A dark glossy strip runs along the foot of a white door leaf on a delivery robot, flush with the leaf's face. Seen from above with the robot's front at the bottom, that face starts 1 mm right of the robot's centre line and 250 mm ahead of the axle, as an arc of 290 mm radius about the centre line, passes at 26° into one of 170 mm, and ends 154 mm ahead of the axle. From the bay's foot, the leaf's lower edge is at 1 mm and the recess for the strip ends at 20.6 mm. The leaf's lower outer corner, seen from the side, has a 16 mm radius, which the strip follows. The leaf is 3 mm thick and must keep at least 1.3 mm behind the strip. Shoes and trolleys brush it. 1,500 are needed yearly.

The strip has to match two arcs and stand knocks, so I mould it in tinted polycarbonate. Its colour goes right through, and a scratch does not show white as it would in paint.

I make it 1.4 mm thick, for a recess 1.5 mm deep, which leaves the leaf 1.5 mm behind it. Both faces follow the leaf's arcs, so it lies in the recess without being sprung into place and thin adhesive tape can hold it. The tape is 0.1 mm thick and fills the rest of the recess, so the strip lies flush. At the recess's full 1.5 mm it would stand 0.1 mm out of the leaf's face, where shoes can catch its edge.

It runs from the leaf's lower edge at 1 mm up to 20 mm, so it is 19 mm high. The 0.6 mm left at the top of the recess takes up the tolerance of both mouldings as one even line. Both ends and the rounded lower corner finish flush with the leaf, so the gaps round the door stay as they are.

The part in build123d (millimetres):

```python
"""Lower right band. The origin is on the floor under the middle of the axle; the front is -y, and the bay's foot is at z = 349."""

import math
from functools import cache
from build123d import *

HALF_LENGTH = 250
FRONT_ARC, CORNER_ARC = (290, 26), (170, 62)
FULL_ARC, WAIST_ARC = (170, 78.5), (90, 86)
SEAM_HEADING = 89  # where the plan's front and rear halves meet, beside the axle
DOOR_Z, BAY_PITCH, BAYS = 349, 283, 2
DOOR_EDGE, DOOR_SIDE_GAP, DOOR_GAP, DOOR_CORNER = 154, 2.5, 2, 20
BAND_H = 20
BAND_T = 1.4  # with 0.1 of tape behind it, it fills the leaf's recess of 1.5
CUT, KEEP = Mode.SUBTRACT, Mode.INTERSECT


def sin(a):
    return math.sin(math.radians(a))


def cos(a):
    return math.cos(math.radians(a))


def block(x, y, z, mode=Mode.ADD):
    """A box between two values on each axis."""
    with Locations((sum(x) / 2, sum(y) / 2, sum(z) / 2)):
        Box(abs(x[1] - x[0]), abs(y[1] - y[0]), abs(z[1] - z[0]), mode=mode)


def plan_arcs(waist=0):
    """The front right quarter of the plan: centre, radius and headings of each arc."""
    third = tuple(a + (b - a) * waist for a, b in zip(FULL_ARC, WAIST_ARC))
    x, y, start, arcs = 0, -HALF_LENGTH, 0, []
    for r, end in (FRONT_ARC, CORNER_ARC, third, (None, SEAM_HEADING)):
        r = r or -y / (cos(start) - cos(end))
        cx, cy = x - r * sin(start), y + r * cos(start)
        arcs.append((cx, cy, r, start, end))
        x, y, start = cx + r * sin(end), cy - r * cos(end), end
    return arcs


def plan_points(inset=0, waist=0):
    """Start, middle and end of every arc round the plan."""
    quarter = []
    for cx, cy, r, start, end in plan_arcs(waist):
        r -= inset
        end = math.degrees(math.acos(cy / r)) if end == SEAM_HEADING else end
        start = start or -end
        quarter.append([(cx + r * sin(a), cy - r * cos(a)) for a in (start, (start + end) / 2, end)])
    right = quarter + [[(x, -y) for x, y in arc[::-1]] for arc in quarter[:0:-1]]
    return right + [[(-x, -y) for x, y in arc] for arc in right]


def plan(z, inset=0, waist=0):
    return Wire([Edge.make_three_point_arc(*((x, y, z) for x, y in arc)) for arc in plan_points(inset, waist)])


@cache
def column(inset, z0=0, z1=1100):
    return Solid.extrude(Face(plan(z0, inset)), (0, 0, z1 - z0))


def doorway(grow):
    """The outline of all four leaves, seen from the side."""
    with BuildSketch(Plane.YZ) as outline:
        with Locations((-DOOR_EDGE + DOOR_SIDE_GAP * (grow > 0) - 100, DOOR_Z + BAYS * BAY_PITCH / 2)):
            RectangleRounded(200, BAYS * BAY_PITCH + 2 * grow, DOOR_CORNER - 3 + grow)
    return outline.sketch


def leaf_outline(side, z0, z1):
    with BuildPart() as outline:
        extrude(doorway(-DOOR_GAP / 2), 300, both=True)
        block((side * DOOR_GAP / 2, side * 300), (-300, 0), (z0, z1), KEEP)
    return outline.part


side = 1
bay = 0

z = DOOR_Z + bay * BAY_PITCH
with BuildPart() as band:
    add(leaf_outline(side, z + DOOR_GAP / 2, z + BAND_H))
    add(column(0), mode=KEEP)
    add(column(BAND_T), mode=CUT)

result = band.part
```
